- Two glowing red badges on a toy robot's breastplate, lit from behind.
- Datum: x from the centre plane, z from the floor, −y to the front.
- The plate's face on the centre line is at y −76, −82, −84.6, −86.4 and −84.6 for z 60, 75, 84, 96 and 112. It falls back 0.2 mm per mm of x. The wall is 1.5 mm. Round the gem it carries a raised setting, up to 0.9 mm high.
- Two windows, symmetrical, half outlines (x, z), each 0.1 mm larger all round:
  - gem: (0, 86.9), (3.4, 89.2), (3.9, 92.6), (6, 96.9), (0, 101)
  - buckle: (0, 67.9), (6, 70), (6.4, 75.7), (2, 82.8), (0, 82.8)
- Window sides taper 0.7° toward the front from y = −76.
- Two 3 mm LEDs on the centre line, at z 94.6 and 75, with leads to the rear.
- Behind the plate, links stand outside x = ±8.6.
- Fitted from behind; handled by children. 200,000 a year.

Both badges are the same colour and only 4 mm apart, so I make them one lens on a common flange. One part is placed and cemented, and the badges keep their places to each other. Red polystyrene is clear, moulds crisp facets and cements well.

The flange is about 1.1 mm thick and lies behind the wall, wider than the windows, so the lens can't be pushed out to the front. At most 14.4 mm wide, it stays between the links. Only along the buckle's lower edge does it fail to cover the gap: it is level with the opening in the middle and ends 0.14 mm short of it at the corners, so light can leak through there. That edge must go 0.2 mm lower in the middle and 0.5 mm lower at its ends before the mould is made. It then laps the opening by at least 0.2 mm and stays 0.2 mm clear of the plate's bottom wall.

The badges fill the windows and stand 1.1 mm proud of the plate's face, so the gem's edge also clears its setting. The gem rises in facets to a peak 2.6 mm in front of the plate, and the buckle has a raised panel, 1.9 mm high at its corners and 1.5 mm in the middle, with grooves 0.4 mm deep beside and below it. These slopes spread the light of a single LED.

Behind each badge a tube 5.4 mm across holds its LED in a bore of 3.16 mm, 4.4 mm deep. The light starts inside the lens, and the LED needs no holder.

CAD program (FreeCAD, mm):

```python
"""Emblem. Both emblems as one lens, lit from behind."""

import math

import FreeCAD as App
import Part
from FreeCAD import Vector

WALL = 1.5
DRAFT = 0.7


def across(half):
    """A whole outline from its +x half."""
    return [*half, *[(-x, z) for x, z in reversed(half) if x]]


def rect(a0, a1, b0, b1):
    return [(a0, b0), (a1, b0), (a1, b1), (a0, b1)]


def inset(corners, d):
    """The outline moved inward by d, with mitred corners."""
    ring = [Vector(a, b, 0) for a, b in corners]
    turn = math.copysign(1, sum(p.cross(q).z for p, q in zip(ring, ring[1:] + ring[:1])))
    out = []
    for i, p in enumerate(ring):
        m, n = (Vector(0, 0, turn).cross(v).normalize() for v in (p - ring[i - 1], ring[(i + 1) % len(ring)] - p))
        q = p + (m + n) * (d / (1 + m.dot(n)))
        out.append((q.x, q.y))
    return out


def pad(corners, start, end, draft=DRAFT):
    """An (x, z) outline extruded along y; its sides lean in by the draft."""
    tip = inset(corners, abs(end - start) * math.tan(math.radians(draft)))
    return faceted([(x, start, z) for x, z in corners], [(x, end, z) for x, z in tip])


def post(at, d, start, end, draft=DRAFT):
    """A round boss or hole along y, d across at its start."""
    long = abs(end - start)
    return Part.makeCone(d / 2, d / 2 - long * math.tan(math.radians(draft)), long, Vector(at[0], start, at[1]), Vector(0, end - start, 0))


def facets(ring):
    """One face through the points if they lie in a plane, else triangles."""
    middle = sum(ring, Vector()) * (1 / len(ring))
    normal = sum(((p - middle).cross(q - middle) for p, q in zip(ring, ring[1:] + ring[:1])), Vector()).normalize()
    if all(abs((p - middle).dot(normal)) < 1e-7 for p in ring):
        return [Part.Face(Part.makePolygon(ring + ring[:1]))]
    fan = [(ring[0], ring[1], ring[2]), (ring[0], ring[2], ring[3])] if len(ring) == 4 else [(middle, p, q) for p, q in zip(ring, ring[1:] + ring[:1])]
    return [Part.Face(Part.makePolygon([*three, three[0]])) for three in fan]


def faceted(*rings):
    """A flat-faced loft through rings of as many points."""
    rings = [[Vector(*p) for p in ring] for ring in rings]
    sides = [[a[i - 1], a[i], b[i], b[i - 1]] for a, b in zip(rings, rings[1:]) for i in range(len(a))]
    return Part.makeSolid(Part.makeShell([face for ring in (rings[0], rings[-1], *sides) for face in facets(ring)]))


SPINE = [(60, -76), (75, -82), (84, -84.6), (96, -86.4), (112, -84.6)]  # (z, y) of the breastplate's centre line
CROWN = [(0, 0), (10, 2), (26, 8.6)]  # how far it falls back toward each side
GEM = [(0, 86.9), (3.4, 89.2), (3.9, 92.6), (6, 96.9), (0, 101)]
BUCKLE = [(0, 67.9), (6, 70), (6.4, 75.7), (2, 82.8), (0, 82.8)]
BUCKLE_GROOVES = rect(-0.2, 0.2, 67.4, 70.3), [(2.7, 78.2), (4.8, 79.6), (4.6, 80), (2.7, 78.7)]
LEDS, LED_SEAT = ((0, 94.6), (0, 75)), (-80.6, -76)


def between(table, at):
    """A value read between the rows (a, value) of a table."""
    a, b = next(((p, q) for p, q in zip(table, table[1:]) if at <= q[0]), table[-2:])
    return a[1] + (b[1] - a[1]) * (at - a[0]) / (b[0] - a[0])


def breast(x, z):
    return between(SPINE, z) + between(CROWN, abs(x))


def breast_body(depth=0):
    """All that lies more than depth behind the breastplate's face."""
    line = [(-x, back) for x, back in CROWN[:0:-1]] + CROWN
    return faceted(*[[*[(x, y + back + depth, z) for x, back in line], (line[-1][0], -55, z), (line[0][0], -55, z)] for z, y in SPINE])


def raised(outline, face, high, slope=0.6):
    """A panel with bevelled edges on a face y(x, z)."""
    top = [(x, face(x, z) - high, z) for x, z in inset(outline, slope)]
    return faceted([(x, max(face(*p) for p in outline) + 1, z) for x, z in outline], [(x, face(x, z) + 0.15, z) for x, z in outline], top)


lens = pad(across([(0, 67.8), (6.4, 70.2), (7.2, 75), (7.2, 77), (3.6, 83), (4.4, 89), (7, 97), (0, 102)]), -70, -95, 0).common(breast_body(WALL + 0.04))
lens = lens.fuse([pad(across(window), -76, -95).common(breast_body(-1.1)) for window in (GEM, BUCKLE)]).removeSplitter()

keel, shoulder = [pad(groove, -76, -95, 0).cut(breast_body(-0.7)) for groove in BUCKLE_GROOVES]
lens = lens.cut([keel, shoulder, shoulder.mirror(Vector(0, 0, 0), Vector(1, 0, 0))]).removeSplitter()

peak = (0, breast(0, LEDS[0][1]) - 2.6, LEDS[0][1])
lens = lens.fuse(faceted([(x, breast(x, z) - 0.6, z) for x, z in inset(across(GEM), 0.2)], [(x * 0.03, peak[1], peak[2] + (z - peak[2]) * 0.03) for x, z in across(GEM)])).removeSplitter()
lens = lens.fuse(raised(across([(0, 70.4), (2.6, 72.4), (2.6, 78.4), (1.4, 82), (0, 82)]), breast, 1.9, 0.5)).removeSplitter()
lens = lens.cut(breast_body(WALL + 1.1)).removeSplitter()

lens = lens.fuse([post(at, 5.4, y, -92, -DRAFT).common(breast_body(WALL + 0.6)) for at, y in zip(LEDS, LED_SEAT)]).removeSplitter()
lens = lens.cut([post(at, 3.16, y, y - 4.4) for at, y in zip(LEDS, LED_SEAT)]).removeSplitter()

result = lens
Part.show(result)
```
